Inside a nitrogen regulator a welded bellows, 22 mm outside and 14 mm inside, must be anchored, sealed against the body and removable from below. This sleeve does all three. From the body's underside, an M27 × 1 thread leads up to a step at 9 mm, where the bore narrows to 23 mm; the bellows starts at 16 mm. An adjusting plug with an M14 × 1 thread works inside the sleeve and takes 29 N from the pressure spring. Gas above the sleeve is at 1 bar, or 3 bar if the valve's seat leaks, with room air below. Nothing may stand out of the underside. 100 a year.

The sleeve should find its height by itself, since the bellows' rest length depends on it. Its shoulder stops on the body's step at 9 mm, with a relief behind the thread so that it really seats.

Above the shoulder a 22.92 mm nose slides into the 23 mm bore and ends at 16 mm, where the bellows is welded on. A groove in the nose, 3.4 mm wide with a 19 mm floor, squeezes a 2.5 mm ring by 20%. Under it 2.5 mm of wall remains outside the M14 thread. At 3 bar the gas pushes down with 415 × 0.3 = 125 N, little for a 27 mm thread.

Two blind holes of 3 mm in the lower face take a pin wrench, so no hexagon stands out. 316L suits the weld. Nose, groove and both threads are turned in one chucking, which keeps bellows and plug in line.

CAD program (CadQuery, mm):

```python
"""Regulator sleeve. It carries the bellows, seals in the body, and stops on the body's step."""

import cadquery as cq

UNDERCUT_DEEP = 1.6
TAP_LEAD = 1.5
SPANNER_DEEP = 3
SLIP = 0.04  # comes off a shaft that slips into a reamed or bored hole
RING_GROOVE_W = 3.4
WRENCH_HOLE = 3
REGULATOR_THREAD = (27, 1)  # d, pitch
REGULATOR_BORE = 23
REGULATOR_STEP = 9
SLEEVE_TOP = 16
SLEEVE_GROOVE = 11
SLEEVE_CORE = 19
SLEEVE_HOLES = 20
ADJUSTER_THREAD = (14, 1)  # d, pitch


def turned(*profile):
    """A closed profile of (diameter, z), turned about z."""
    section = cq.Workplane("XZ").polyline([(d / 2, z) for d, z in profile]).close()
    return section.revolve(360, (0, 0), (0, 1))


def ring_groove(d, core, low, width):
    """The profile of an O-ring's groove in a piston or stem, upward."""
    return [(d, low), (core, low), (core, low + width), (d, low + width)]


SLEEVE_WRENCH = cq.Workplane("XY").polarArray(SLEEVE_HOLES / 2, 0, 360, 2)

(d, pitch), nose = REGULATOR_THREAD, REGULATOR_BORE - 2 * SLIP
root, relief = d - UNDERCUT_DEEP * pitch, REGULATOR_STEP - TAP_LEAD * pitch
part = turned(
    (ADJUSTER_THREAD[0], 0), (root, 0), (d, (d - root) / 2), (d, relief - (d - root) / 2),
    (root, relief), (root, REGULATOR_STEP), (nose, REGULATOR_STEP),
    *ring_groove(nose, SLEEVE_CORE, SLEEVE_GROOVE, RING_GROOVE_W),
    (nose, SLEEVE_TOP), (ADJUSTER_THREAD[0], SLEEVE_TOP),
)
part = part.cut(SLEEVE_WRENCH.circle(WRENCH_HOLE / 2).extrude(SPANNER_DEEP))

result = part
```
